To align a pane sideways, a carriage with two 35 mm rods shifts 50 mm each way through the nose of a boom. Each rod runs in one of these housings, which crosses the nose's two 12 mm side plates; measured from the nose's middle, their faces lie at 40 and 52 mm. A bronze bush, 42 mm outside and 40 mm long, is pressed into each end. The carriage's end plates stand 114 mm from its own middle, and the side plates reach at least 38 mm beyond the rod's axis all round. The pane puts 26 kN across each rod. The bushes need grease on site; annual quantity 400.

Length is settled by the shift. At full travel an end plate comes to 114 - 50 = 64 mm from the nose's middle. I make the housing 116 mm long, so its end stops at 58 mm: 6 mm clear of the carriage, and 6 mm proud of the nose's plate for a fillet weld.

The two bushes then leave a 36 mm chamber between them. A tapped M6 hole in the middle takes a grease nipple, and one nipple feeds both bushes. At full shift the load sits 50 mm off the middle, so one bush carries 13 kN × (1 + 50 / 38) = 30 kN, or 21 MPa on 35 x 40 mm.

It is turned from thick S355 tube to 55 mm outside, which leaves a 6.5 mm wall round the 42 mm bore and at least 10 mm of side plate round the tube. The bore is finished after welding, because the two plates' welds would distort a finished seat.

CAD program (build123d, mm):

```python
"""Guide tube."""

import math
from functools import cache
from build123d import *

GUIDE_BUSH = 42
GUIDE_TUBE = (55, 116)
PX = (1, 0, 0)
CUT = Mode.SUBTRACT


def sin(a):
    return math.sin(math.radians(a))


def tan(a):
    return math.tan(math.radians(a))


def path(points, closed=True):
    """Lines through (x, y) or (x, y, r): r rounds that corner, and a negative r chamfers it."""
    spots, runs = [Vector(p[0], p[1]) for p in points], []
    for k, (p, here) in enumerate(zip(points, spots)):
        r = p[2] if len(p) > 2 else 0
        if not r:
            runs.append((here, None, here))
            continue
        back, on = (spots[k - 1] - here).normalized(), (spots[(k + 1) % len(spots)] - here).normalized()
        half = back.get_angle(on) / 2
        a, b = (here + way * (r / tan(half) if r > 0 else -r) for way in (back, on))
        runs.append((a, Edge.make_three_point_arc(a, here + (back + on).normalized() * (r / sin(half) - r), b) if r > 0 else Edge.make_line(a, b), b))
    edges = []
    for k, (_, corner, b) in enumerate(runs):
        edges += [corner] if corner else []
        if (closed or k + 1 < len(runs)) and (runs[(k + 1) % len(runs)][0] - b).length > 1e-6:
            edges.append(Edge.make_line(b, runs[(k + 1) % len(runs)][0]))
    return edges


def outline(points):
    return Face(Wire(path(points)))


def pegs(points, way, d, length, mode=Mode.ADD):
    """Cylinders from points along a direction."""
    add([Solid.make_cylinder(d / 2, length, Plane(p, z_dir=way)) for p in points], mode=mode)


def peg(point, way, d, length, mode=Mode.ADD):
    pegs([point], way, d, length, mode)


def lathe(profile, on=Plane.XY, mode=Mode.ADD):
    """A body of revolution about the plane's normal, from (r, z) corners."""
    revolve(on * (Plane.XZ * outline(profile)), Axis(on.origin, on.z_dir), mode=mode)


def ring(bore, outside, length, z=0, edge=0.5):
    lathe([(bore / 2, z, -edge), (outside / 2, z, -edge), (outside / 2, z + length, -edge), (bore / 2, z + length, -edge)])


def boss(bore, outside, length):
    with BuildPart() as piece:
        ring(bore, outside, length, -length / 2, 0.8)
    return piece.part


def greased_boss(bore, outside, length):
    """Takes a bush at each end, and a nipple that feeds the room between them"""
    with BuildPart() as piece:
        add(boss(bore, outside, length))
        peg((0, 0, 0), PX, 6, outside, CUT)
    return piece.part


@cache
def make_guide_tube():
    return greased_boss(GUIDE_BUSH, *GUIDE_TUBE)


result = make_guide_tube()
```
